- Job: after loading, one press must block all 29 contacts of a plug from backing out. If a contact isn't home, the part must stay up and keep the header off.
- Axes in mm: x, z from the cavity block's centre, y rearwards from the plug's front.
- It slides down between a spacer's face at y 8.2 and a block's face at y 10.6.
- Passages: 2.2 x 1.9 at x -11.5 to 8.5, z ±2, ±6 (pitch 4), and at x 12.5, 16.5, z 3.8; 3.8 x 2.6 on edge at x -16.5, z ±4.3; 5.8 round at x 14.8, z -2.7. Retaining fingers lie below the small blade contacts (0.95 thick), left of the large ones (1.2 thick) and below the coaxial one.
- The block has grooves 0.6 deep with 55-degree flanks at x -5.5 and 6.5, z -2.5 (open) and -3.7 (shut).
- The spacer has a top recess, x -10.9 to 12.8, from y 3, floor z 7.7; beside it a skirt lies above z 8.5. In front of the recess the spacer's top is at z 8.4, with a pry notch at x 2.8 to 5.8, from y 2, down to z 7.7. The spacer's feet stand on the block's face beyond x ±17.4, at z ±6.7 to ±7.9, and its clips let it shift 0.1 mm forwards.
- The header's collar passes at z 10.0.
- 500,000 a year.

The grooves set a travel of 1.2 mm. I use a flat grid, 2.2 mm thick, whose windows clear the passages by 0.1 mm when open. Pressed down, a bar reaches 1.1 mm into each passage. Between the rows of small contacts the bars are only 0.9 mm high, so there they cover 0.9 mm of the passage's 1.9. A contact that has entered the grid but is short of home lies under its bar and stops the grid.

A catch on the head gives the warning. Its top is at z 11.0 when open, 1 mm into the collar's way, and at 9.8 when shut, 0.2 mm clear. The head lands on the recess floor, and the grid's shoulders under the skirt keep it from lifting out.

Two legs, 1.6 mm square and almost 12 mm long, hang in slots of the grid. Their pips are wedges with rounded tips, whose flanks would meet 1.05 mm out; less the 0.2 mm gap and the 0.6 mm groove, that leaves 0.25 mm. The play of the spacer's clips takes 0.1 mm of it, so the preload is 0.15 mm, which also presses the grid against the spacer. The tips are bevelled in front, to stay off the spacer when bent.

PBT-GF30 makes stiff bars and springy legs in one shot. The mould is a plain two-part tool, gated into the thick head.

CAD program (FreeCAD, mm):

```python
"""Secondary lock."""

from math import radians, tan

import FreeCAD as App
import Part
from FreeCAD import Vector

LEAN = tan(radians(0.5))  # draft of all deep walls
EDGE, BEVEL, SMALL_EDGE = 0.5, 0.4, 0.3
RUN = 0.15
PLAY = 0.1
LEFT = -35.5
RIGHT = 34.5
HALF = 19
PITCH, FIRST_COLUMN, TOP_ROW, SIDE_ROW = 4, -11.5, 6, 3.8
COLUMNS = [FIRST_COLUMN + PITCH * i for i in range(8)]
POWER_X, POWER_Z = -16.5, 4.3
COAX = (14.8, -2.7)
COAX_D = 5.8
SIGNAL = dict(room=(2.2, 1.9), finger=(1.4, 0.95))
POWER = dict(room=(3.8, 2.6), finger=(2.4, 1.2))
SIGNAL_WAYS = [(x, TOP_ROW - PITCH * row) for x in COLUMNS[:6] for row in range(4)]
SIGNAL_WAYS += [(x, SIDE_ROW) for x in COLUMNS[6:]]
POWER_WAYS = [(POWER_X, z) for z in (POWER_Z, -POWER_Z)]
BLOCK_Z = 8.4
RECESS_Z = 7.7
KEYWAY_R = 4.1
BUFFER_BACK = 8.2
INNER_FACE = 10.6
LOCK_TRAVEL, HEAD_X, HEAD_Y, HEAD_TOP = 1.2, (-10.8, 12.7), 3.1, 10.2
TAB_X, TAB_Y, TAB_TOP = (2.4, 6.2), 2, 11
GRID_X, GRID_Y = 17.2, (BUFFER_BACK, INNER_FACE - 2 * PLAY)  # its legs press the grid against the spacer
LEG_X = COLUMNS[1] + PITCH / 2, COLUMNS[4] + PITCH / 2
LEG_W, LEG_T, LEG_Z = 1.6, 1.6, (-3.25, BLOCK_Z + PLAY)
LEG_BEVEL_L, LEG_BEVEL_H = 3, 0.3  # bevel that keeps the tip of a bent leg off the spacer
PIP_Z = -2.5
PIP_H = 1.05
PIP_R = 0.25
FLANK = tan(radians(55))
SLIT = 0.8


def both(half):
    return -half, half


def about(middle, width):
    return middle - width / 2, middle + width / 2


def vee(y, z, height):
    """The outline of a pip or of its detent."""
    return [(y, z - height / FLANK), (y + height, z), (y, z + height / FLANK)]


def box(x, y, z):
    size = [b - a for a, b in (x, y, z)]
    return Part.makeBox(*size, Vector(x[0], y[0], z[0]))


def prism(outline, x):
    """A (y, z) outline extruded between the two limits in x."""
    points = [Vector(x[0], y, z) for y, z in outline]
    face = Part.Face(Part.makePolygon(points + points[:1]))
    return face.extrude(Vector(x[1] - x[0], 0, 0))


def drafted(x, y, z):
    """A rectangle at y[0] that narrows by the draft on its way to y[1]."""
    sections = []
    for level in y:
        inset = LEAN * (y[0] - level)
        x0, x1 = x[0] + inset, x[1] - inset
        z0, z1 = z[0] + inset, z[1] - inset
        corners = [(x0, z0), (x1, z0), (x1, z1), (x0, z1), (x0, z0)]
        sections.append(Part.makePolygon([Vector(a, level, b) for a, b in corners]))
    return Part.makeLoft(sections, True, True)


def top_edges(shape):
    return max(shape.Faces, key=lambda f: f.CenterOfMass.z).Edges


back = GRID_Y[1]
thickness = back - GRID_Y[0]

# Grid: a bar lies above each way
lock = box(both(GRID_X), GRID_Y, (LOCK_TRAVEL - BLOCK_Z, BLOCK_Z + PLAY))
lock = lock.cut(box((LEFT, POWER_X + POWER["room"][1] / 2), GRID_Y, (-HALF, -POWER_Z)))
lock = lock.cut(box((COAX[0] - KEYWAY_R, RIGHT), GRID_Y, (-HALF, COAX[1] + LOCK_TRAVEL)))
lock = lock.cut(
    Part.makeCylinder(COAX_D / 2 + PLAY, thickness, Vector(COAX[0], GRID_Y[0], COAX[1]), Vector(0, 1, 0))
)
for x in LEG_X:
    lock = lock.cut(box(about(x, LEG_W + 2 * SLIT), GRID_Y, (LEG_Z[0] - SLIT, LEG_Z[1])))

w, h = SIGNAL["room"]
span = (-h / 2 - SIGNAL["finger"][1] - RUN, h / 2 + PLAY)
for x, z in SIGNAL_WAYS:
    lock = lock.cut(box(about(x, w + 2 * PLAY), GRID_Y, (z + span[0], z + span[1])))

# The power ways lie on their sides
w, h = POWER["room"]
span = (-h / 2 - POWER["finger"][1] - RUN, h / 2 + PLAY)
for x, z in POWER_WAYS:
    lock = lock.cut(box((x + span[0], x + span[1]), GRID_Y, about(z, w + 2 * PLAY)))

# Detent legs with rounded pips, and the neck that they hang from
front, (tip, root) = back - LEG_T, LEG_Z
leg = [(back, root), (front, root), (front, tip + LEG_BEVEL_L), (front + LEG_BEVEL_H, tip), (back, tip)]
for x in LEG_X:
    pip = prism(vee(back, PIP_Z, PIP_H), about(x, LEG_W))
    crest = max(pip.Edges, key=lambda e: e.CenterOfMass.y)
    pip = pip.makeFillet(PIP_R, [crest])
    lock = lock.fuse(prism(leg, about(x, LEG_W))).fuse(pip)
lock = lock.fuse(box((HEAD_X[0] + PLAY, HEAD_X[1] - PLAY), GRID_Y, (LEG_Z[1], HEAD_TOP - EDGE)))
lock = lock.removeSplitter()

# Head, and the square-fronted catch that it is levered up by
head = drafted(HEAD_X, (back, HEAD_Y), (RECESS_Z + LOCK_TRAVEL, HEAD_TOP))
rim = sorted(top_edges(head), key=lambda e: e.CenterOfMass.y)
head = head.makeFillet(BEVEL, rim[:-1])  # all but the back edge

catch = drafted(TAB_X, (back, TAB_Y), (HEAD_TOP - 2 * PLAY, TAB_TOP))
rim = sorted(top_edges(catch), key=lambda e: e.CenterOfMass.x)
catch = catch.makeFillet(SMALL_EDGE, [rim[0], rim[-1]])

result = lock.fuse(head).fuse(catch).removeSplitter()
Part.show(result)
```
